- Grips twelve leads where they leave the first joint of a robot arm, so that the joint's ±170° of twist stays below this point.
- The leads measure 5, 4.5, 3.5 and 2.5 mm (one each), 4 mm (three) and 3 mm (five).
- Seat: round, 25 mm across and 2.5 mm high. The wall below it, the head of the J1 sleeve, has an 18.5 mm bore, and the wall above it a 23 mm hole. The leads pass through both. Both walls are there before the bush, which goes in through the 23 mm hole.
- It is fitted after the leads have their plugs, which are larger than the leads.
- The leads are greased. Sealing isn't needed here.
- 500 a year.

The bush has to grip twelve different leads without cutting into them, and to resist grease. Nitrile sheet does both, and a water jet cuts the disc, its holes and its slits. A steel-rule die won't do: the holes come within 0.9 mm of each other, which leaves no room for the walls of its punches.

The sheet is 3 mm thick in a 2.5 mm seat. The 0.5 mm squeeze acts only on the outer 1 mm of the bush, where it lies between both walls, and holds the bush still. The grip on the leads comes from the holes: each hole is 0.3 mm smaller than its lead, and the seat's round wall keeps the slits from spreading.

All the leads must stay within the 18.5 mm bore. Three thin ones go near the middle, at 2.2 mm radius. The other nine go round them, at 6.6 to 7.5 mm. The outermost lead then reaches 9.1 mm from the centre, just inside the bore.

A slit to each hole, not drawn, lets the bush go round leads that already have their plugs. The slits also part the rim into short lengths, which are tucked one by one through the 23 mm hole into the seat.

The part in CadQuery (millimetres):

```python
"""Base cable bush. Grips the leads at the J1 sleeve's head and seals nothing. It is slit to each hole; the slits aren't drawn"""

import math
import cadquery as cq


def polar(radius, degrees):
    """x and z of a point that leans by so many degrees from upright toward +x."""
    return radius * math.sin(math.radians(degrees)), radius * math.cos(math.radians(degrees))


BUSH_D = {1: 25, 4: 20}
BUSH = {1: 3, 4: 4}
LEADS = {
    "J2 power": (5, -3, 1, (6.6, 180), None), "J2 encoder": (3, -3, -1, (7.5, 138), None),
    "J3 power": (4.5, 2, 1, (6.8, 30), None), "J3 encoder": (3, 2, -1, (7.5, 70), None),
    "J4 power": (4, 1, 1, (7, 346), None), "J4 encoder": (3, 1, -1, (2.2, 0), None),
    "J5 power": (4, 0, 1, (7, 265), (3.7, 150)), "J5 encoder": (3, 0, -1, (7.5, 104), (4.2, 210)),
    "J6 power": (4, -1, 1, (7, 224), (3.7, 30)), "J6 encoder": (3, -1, -1, (2.2, 110), (4.2, 330)),
    "user": (3.5, -2, 1, (7.3, 305), (3.9, 90)), "earth": (2.5, -2, -1, (2.2, 235), (4.3, 270)),
}
LEAD_GRIP = 0.3


def in_bore(lead, axis, radius=None):
    own, angle = LEADS[lead][3 if axis == 1 else 4]
    return polar(radius or own, angle)[::-1]


axis = 1
outside = BUSH_D[1]
leads = LEADS
radius = None

profile = cq.Workplane("XY").circle(outside / 2)
for lead in leads:
    profile = profile.moveTo(*in_bore(lead, axis, radius)).circle((LEADS[lead][0] - LEAD_GRIP) / 2)

result = profile.extrude(BUSH[axis])
```
